This gear turns a robot's shoulder shaft. Distances along the shaft count from the inner end of the gear's seat.

- Shaft: 25 mm, with an 8 × 7 × 20 key centred at 11 that stands 3 mm proud. A retaining ring at 0 and a shim at 22 hold the gear endways.
- Driving pinion: module 1.5, 34 teeth, 20° pressure angle, 10 mm wide, from 7 to 17. Its axis is 60 mm away.
- Two plates run parallel to the shaft, with their inner faces 28 mm to either side of its axis. Each has a window from 4 to 20 along the shaft and 54 mm high, through which the gear may stand out.
- Torque at the shaft: 19 N·m steady, 48 N·m peak.
- Swings through 160° at up to 45°/s, greased once, indoors.
- Two in each robot, 40 a year.

Centre distance and pinion settle the teeth: 2 × 60 / 1.5 − 34 = 46. The tip circle is 72 mm, so where the wheel passes through the plates it needs 45 mm of the 54 mm windows.

At 19 N·m the teeth carry about 550 N. Over 10 mm of width that is some 650 MPa of contact pressure, which is more than plain C45 stands for long. I choose 42CrMo4, which can be bought tempered. The blank is turned, broached for the key and hobbed.

The hub fills the 22 mm between ring and shim, and the teeth start 7 mm along it, level with the pinion. At peak the key sees 48 / 0.0125 = 3.8 kN on about 3 × 12 mm, or 107 MPa. A 42 mm hub leaves nearly 5 mm of steel outside the keyway's corners. The 25.03 mm bore slides onto the shaft by hand.

CAD program (CadQuery, mm):

```python
"""Swing wheel."""

import math
import cadquery as cq

BACKLASH = 0.08  # of the module, off each wheel's teeth


def teeth(module, count):
    """An involute spur wheel of 20 degrees, with a tooth on +x."""
    pitch, pressure = module * count / 2, math.radians(20)
    base, tip, root = pitch * math.cos(pressure), pitch + module, pitch - 1.25 * module
    involute = lambda r: math.tan(math.acos(base / r)) - math.acos(base / r)
    half = lambda r: (math.pi / 2 - BACKLASH) / count + involute(pitch) - involute(r)
    at = lambda r, a: (r * math.cos(a), r * math.sin(a))
    middle, step = (root + tip) / 2, 2 * math.pi / count
    outline = cq.Workplane("XY").moveTo(*at(root, -half(root)))
    for k in range(count):
        a = k * step
        outline = (
            outline.threePointArc(at(middle, a - half(middle)), at(tip, a - half(tip)))
            .threePointArc(at(tip, a), at(tip, a + half(tip)))
            .threePointArc(at(middle, a + half(middle)), at(root, a + half(root)))
            .threePointArc(at(root, a + step / 2), at(root, a + step - half(root)))
        )
    return outline.close()


SHIM = (35, 25.05, 1)  # DIN 988
HORN_HIGH = 3
SWING_MODULE = 1.5
WHEEL_TEETH = 46
GEAR_W = 10
SWING_FACE = 75
HOUSING_X = 94
GEAR_X = SWING_FACE + HORN_HIGH
WHEEL_HUB, WHEEL_L, WHEEL_BORE = 42, 22, 25.03
WHEEL_X = HOUSING_X - SHIM[2] - WHEEL_L
KEY = (8, 7, 20)
KEYWAY_TO = 15.8

gear = teeth(SWING_MODULE, WHEEL_TEETH).extrude(GEAR_W).translate((0, 0, GEAR_X - WHEEL_X))
keyway = cq.Workplane("XY").box(KEYWAY_TO, KEY[0], WHEEL_L, centered=(False, True, False))

wheel = (
    cq.Workplane("XY")
    .circle(WHEEL_HUB / 2)
    .extrude(WHEEL_L)
    .union(gear)
    .faces(">Z")
    .workplane(origin=(0, 0, WHEEL_L))
    .hole(WHEEL_BORE)
    .cut(keyway)
)

result = wheel
```
